Keep nitrogen at 150 bar, with peaks of 480 bar, from escaping along a polished 25 mm rod that moves at up to 0.8 m/s. The seal sits in a housing recess 31 mm across and 4 mm long, and is pushed in from the gas side past a 29 mm bead. On the air side the housing clears the rod by 0.2 mm all round. A hard ring, 25 mm inside, 27.6 mm outside and 1 mm thick, is available to cover that gap. Temperature is 0 to 80 °C and the aim is a million strokes. One goes into each of 8,000 springs a year.

Pressure should do the sealing, so I choose a U-ring with its lips toward the gas. Drawn free, the lips stand 0.3 mm into the rod and 0.3 mm into the recess wall, which seals at low charge; gas in the cleft then spreads them harder.

TPU resists wear and is soft enough to be squeezed past the bead, by up to 1.3 mm a side at the lips. At 480 bar it would creep into the 0.2 mm gap at the rod, so the heel has a rebate, 27.6 mm across and 1 mm deep, for the hard ring.

The height is 3.6 mm, which leaves 0.4 mm free in the recess. The cleft has a rounded root, and the lips are 0.8 mm thick at their ends. I injection mould it with the gate on the back of the heel, away from both lips, and strip the inner lip off the core so that no flash line crosses it.

The part in FreeCAD (millimetres):

```python
"""Rod seal. U-ring: heel on z = 0, lips down toward the gas."""

import math

import FreeCAD as App
import Part
from FreeCAD import Vector

ROD_D = 25
SEAL_R = 15.5
SEAL_H, SEAL_LIP, SEAL_FLARE = 3.6, 0.8, 0.3
CLEFT_W, CLEFT_Z = 1, -2.4  # root of the groove between the seal's lips
HEEL_R = 13.8  # rebate in the seal's heel for a hard ring, which shuts the gap at the rod
BACKUP_W = 1

inner, outer, middle = ROD_D / 2 - SEAL_FLARE, SEAL_R + SEAL_FLARE, (ROD_D / 2 + SEAL_R) / 2
outline = Part.makePolygon([
    Vector(middle + CLEFT_W / 2, 0, CLEFT_Z),
    Vector(outer - SEAL_LIP, 0, -SEAL_H),
    Vector(outer, 0, -SEAL_H),
    Vector(SEAL_R, 0, 0),
    Vector(HEEL_R, 0, 0),
    Vector(HEEL_R, 0, -BACKUP_W),
    Vector(ROD_D / 2, 0, -BACKUP_W),
    Vector(inner, 0, -SEAL_H),
    Vector(inner + SEAL_LIP, 0, -SEAL_H),
    Vector(middle - CLEFT_W / 2, 0, CLEFT_Z),
])

# the root's arc runs on tangent from the flanks of the lips
flank = math.atan2(CLEFT_Z + SEAL_H, middle - CLEFT_W / 2 - inner - SEAL_LIP)
root = Part.Arc(
    Vector(middle - CLEFT_W / 2, 0, CLEFT_Z),
    Vector(middle, 0, CLEFT_Z + CLEFT_W / 2 * math.tan(flank / 2)),
    Vector(middle + CLEFT_W / 2, 0, CLEFT_Z),
).toShape()

profile = Part.Face(Part.Wire(outline.Edges + [root]))
seal = profile.revolve(Vector(0, 0, 0), Vector(0, 0, 1), 360)

result = seal
Part.show(result)
```
